This front left upright of an equipment rack, 1,500 a year, stands on a rail 92.7 mm above the floor, is welded at its side to a roof rail's lip between 902 and 914 mm, and must offer a shackle point there for lifting the cabinet, all under a lid at 939 mm. Measured from its outer front corner, its front takes fixings 17 mm inward: M6 for three shelves at heights 146, 356 and 566 mm, with 1 mm of scatter each way, M6 for a switchgear plate at 405 and 515, and 4.2 mm tapping screws for guards and a rail at 205, 290, 325, 625, 740 and 855; its side takes cable clips 24 mm back at 260, 395 and 495, and cables are tied just above each shelf. It carries 250 N in service, and in lifting on slings of 1 m 600 N upward with 120 N inward; folded guard edges pass 32 mm from the corner.

An angle of 30 x 30 mm in 1.52 mm DC01 gives one leg for everything bolted across the rack and one for cables and lifting. Laser cutting puts all the holes in the flat blank, so their heights agree with each other before the single bend.

The shelf holes are 8 mm for M6, which gives the 1 mm of play each way. The plate's are 6.6 mm, the tapping screws' 3.2 mm. An upright slot of 22 x 8 mm above each shelf takes a cable tie.

The side leg alone runs on past 900 mm as an ear, 25 mm wide, with its top at height 937 and a 10 mm shackle hole at 924. Its weak direction is across the sheet. If the weld on the rail's lip ends about 12 mm below the hole, 120 N bends the ear with 1.44 N m; over the bare sheet's 9.6 mm³ that would be 150 MPa, and the upward pull adds 16 MPa. Together that is 166 MPa, over the 140 MPa at which DC01 may already yield, so the sheet alone could bend for good in a lift. A steel plate 3 mm thick and 20 mm wide, with the same shackle hole, is therefore welded along both long edges to the middle of the ear's inner face from height 880 to 934; even alone, that plate takes both pulls with 58 MPa. The cabinet hangs on the other three uprights' ears too, and their designer is asked for the same plate on each. Shorter slings, which pull harder inward, are ruled out.

The part in CadQuery (millimetres):

```python
"""Left upright. Front left angle of the rack; shelves, switchgear plate and guards are fixed to its inward leg.

The origin is the outer front corner at the foot, 92.73 above the floor; the heights below are from the floor.
"""

import cadquery as cq

SHEET = 1.21
STOUT = 1.52
PILOT = 3.2
CLEAR = {3: 3.4, 4: 4.5, 5: 5.5, 6: 6.6, 8: 9}
WIDTH = 460
BODY_Z = 90
TOP_FLANGE = 40
FLOOR_Z = BODY_Z + SHEET
UPRIGHT = 30
UPRIGHT_X = WIDTH / 2 - TOP_FLANGE
UPRIGHT_Z, UPRIGHT_TOP = FLOOR_Z + STOUT, 900
EAR_W, EAR_TOP, EAR_CORNER, SHACKLE_HOLE, SHACKLE_Z = 25, 937, 8, 10, 924
EAR_PLATE_T, EAR_PLATE_W, EAR_PLATE_Z = 3, 20, (880, 934)  # welded inside the ear, which would bend without it; heights of its ends
UPRIGHT_SLOT, UPRIGHT_SLOT_RISE = (22, 8), 14  # for a cable tie, over each shelf
SHELF_Z = [580, 370, 160]  # the shelves' tops
SHELF_BOLT_X, SHELF_BOLT_DROP, SHELF_BOLT_HOLE = 173, 14, 8
GEAR_Z = 460
GEAR_BOLT_Z = 55
FUSE_RAIL_Z = 290
CLEAR_GUARD_SCREWS = [625, 740, 855]
GRILLE_SCREWS = [205, 325]
RISER_SCREW = 24  # from the upright's corner
POWER_RISER_Z = [260, 395, 495]
SIDES = (-1, 1)


def rack_angle(clip_rows):
    """An upright whose side, on x = 0, carries a riser's clips and rises past the top rail as a lifting ear, backed by a plate."""
    bend = 2 * STOUT  # outside radius
    angle = (
        cq.Workplane("XY")
        .moveTo(0, UPRIGHT)
        .lineTo(0, bend)
        .tangentArcPoint((bend, 0), relative=False)
        .lineTo(UPRIGHT, 0)
        .lineTo(UPRIGHT, STOUT)
        .lineTo(bend, STOUT)
        .tangentArcPoint((STOUT, bend), relative=False)
        .lineTo(STOUT, UPRIGHT)
        .close()
        .extrude(UPRIGHT_TOP - UPRIGHT_Z)
    )
    side = cq.Workplane("YZ", origin=(0, 0, -UPRIGHT_Z))
    ear_y = UPRIGHT - EAR_W / 2
    ear = (
        side.center(ear_y, (UPRIGHT_TOP + EAR_TOP) / 2)
        .rect(EAR_W, EAR_TOP - UPRIGHT_TOP)
        .extrude(STOUT)
        .edges("|X and >Z")
        .fillet(EAR_CORNER)
    )
    plate = (
        cq.Workplane("YZ", origin=(STOUT, ear_y, sum(EAR_PLATE_Z) / 2 - UPRIGHT_Z))
        .rect(EAR_PLATE_W, EAR_PLATE_Z[1] - EAR_PLATE_Z[0])
        .extrude(EAR_PLATE_T)
    )
    return (
        angle.union(ear)
        .union(plate)
        .copyWorkplane(side)
        .pushPoints([(ear_y, SHACKLE_Z)])
        .circle(SHACKLE_HOLE / 2)
        .cutBlind(STOUT + EAR_PLATE_T)
        .copyWorkplane(side)
        .pushPoints([(RISER_SCREW, z) for z in clip_rows])
        .circle(PILOT / 2)
        .cutBlind(STOUT)
    )


upright = rack_angle(POWER_RISER_Z)
holes = [
    (SHELF_BOLT_HOLE, [z - SHELF_BOLT_DROP for z in SHELF_Z]),
    (CLEAR[6], [GEAR_Z + s * GEAR_BOLT_Z for s in SIDES]),
    (PILOT, [*GRILLE_SCREWS, *CLEAR_GUARD_SCREWS, FUSE_RAIL_Z]),
]
front = cq.Workplane("XZ", origin=(UPRIGHT_X - SHELF_BOLT_X, 0, -UPRIGHT_Z))
for diameter, rows in holes:
    upright = (
        upright.copyWorkplane(front)
        .pushPoints([(0, z) for z in rows])
        .circle(diameter / 2)
        .cutBlind(-STOUT)
    )
upright = (
    upright.copyWorkplane(front)
    .pushPoints([(0, z + UPRIGHT_SLOT_RISE) for z in SHELF_Z])
    .slot2D(*UPRIGHT_SLOT, angle=90)
    .cutBlind(-STOUT)
)

result = upright
```
